A push handle folds on a cleaning robot. On each side an upright part inside a plastic tower takes the handle's load down to a steel base plate. Datum: the handle's pivot axis.

- Base plate: its top is 61 mm below the pivot.
- M8 pivot bolt at the datum.
- M10 stop screw, 24.6 mm behind and 4.3 mm below.
- M12 × 1.5 latch, 24.6 mm ahead and 4.3 mm above, on one side only. Left and right should be the same part.
- A camera cable passes 12 mm behind and 45 mm below.
- Room in the tower: 10 mm across; at the base from 58 mm ahead to 35 mm behind, with the front leaning back 9°; 16 mm above the pivot, with the top corners rounded about 20 mm.
- A person leans on the grip with 300 N, 229 mm behind the pivots, shared by both sides.
- 1,000 a year.

Each side takes 150 × 0.229 = 34 N m. The stop screw holds that at a lever of 25 mm, so it pushes with about 1.4 kN. That is too much for a thread in plastic, so all three threads go into one steel plate that stands on the base.

The plate is 8 mm stainless 304, laser cut and welded on. The threads set the thickness: 8 mm gives the M8 bolt a full diameter of engagement. Bending does not matter, since a foot about 90 mm long and 8 mm thick sees less than 10 MPa, even with the handle's leg 32 mm to one side.

The outline follows the inside of the tower with about 1 mm to spare. The stop's thread leaves only 3 mm to the rear edge, but the stop pushes nearly upright, along that edge and not toward it. An 18 mm hole passes the cable. The plate is flat and both copies get all the holes, so one part serves left and right. The threads are cut in a jig.

The model, in OpenSCAD:

```openscad
/* Tower bracket. Welded on the base plate, inside a tower. y points to the rear and z up; the handle's pivot axis is at y = 242, z = 813 */

$fn = 96;

DRAFT = 0.0175;  // 1 degree
BRIDGE_Z = 752;
BRIDGE_WALL = 4;
TOWER_TOP = 833;
BRIDGE_Y = [180, 281];
HANDLE_PIVOT = [242, 813];
BRACKET_T = 8;
LATCH_R = 25;
LATCH_ANGLE = 170;
LATCH_THREAD = 12;
STOP_THREAD = 10;

LATCH_AT = HANDLE_PIVOT + LATCH_R * [cos(LATCH_ANGLE), sin(LATCH_ANGLE)];
HANDLE_STOP_AT = HANDLE_PIVOT - LATCH_R * [cos(LATCH_ANGLE), sin(LATCH_ANGLE)];

function unit(v) = v / norm(v);

// The arc that rounds corner p of an anticlockwise, convex outline.
function rounded(before, p, after, radius, steps = 32) =
    let (
        a = unit(before - p),
        b = unit(after - p),
        half = acos(a * b) / 2,
        centre = p + unit(a + b) * radius / sin(half),
        first = atan2(-a[1], -a[0]) - 90,
        turn = 180 - 2 * half
    )
    [for (k = [0 : steps])
        let (angle = first + turn * k / steps)
        centre + radius * [cos(angle), sin(angle)]];

module bridge_profile(by, top = TOWER_TOP, radii = [21, 26]) {
    front = BRIDGE_Y[0];
    rear = BRIDGE_Y[1];
    low = BRIDGE_Z - 20;
    lean = 0.16;

    low_front = [front - 20 * lean, low];
    low_rear = [rear + 20 * DRAFT, low];
    top_rear = [rear - (top - BRIDGE_Z) * DRAFT, top];
    top_front = [front + (top - BRIDGE_Z) * lean, top];

    offset(delta = -by)
        polygon(concat(
            [low_front, low_rear],
            rounded(low_rear, top_rear, top_front, radii[0]),
            rounded(top_rear, top_front, low_front, radii[1])
        ));
}

module hole(point, d) {
    translate(point) circle(d = d);
}

rotate([90, 0, 90])
    linear_extrude(BRACKET_T)
        difference() {
            intersection() {
                bridge_profile(BRIDGE_WALL + 1.2);
                translate([BRIDGE_Y[0], BRIDGE_Z])
                    square([BRIDGE_Y[1] - BRIDGE_Y[0], TOWER_TOP - BRIDGE_Z]);
            }
            hole(HANDLE_PIVOT, 8);
            hole(HANDLE_STOP_AT, STOP_THREAD);
            hole(LATCH_AT, LATCH_THREAD);
            hole([254, 768], 18);  // for the camera cable
        }
```
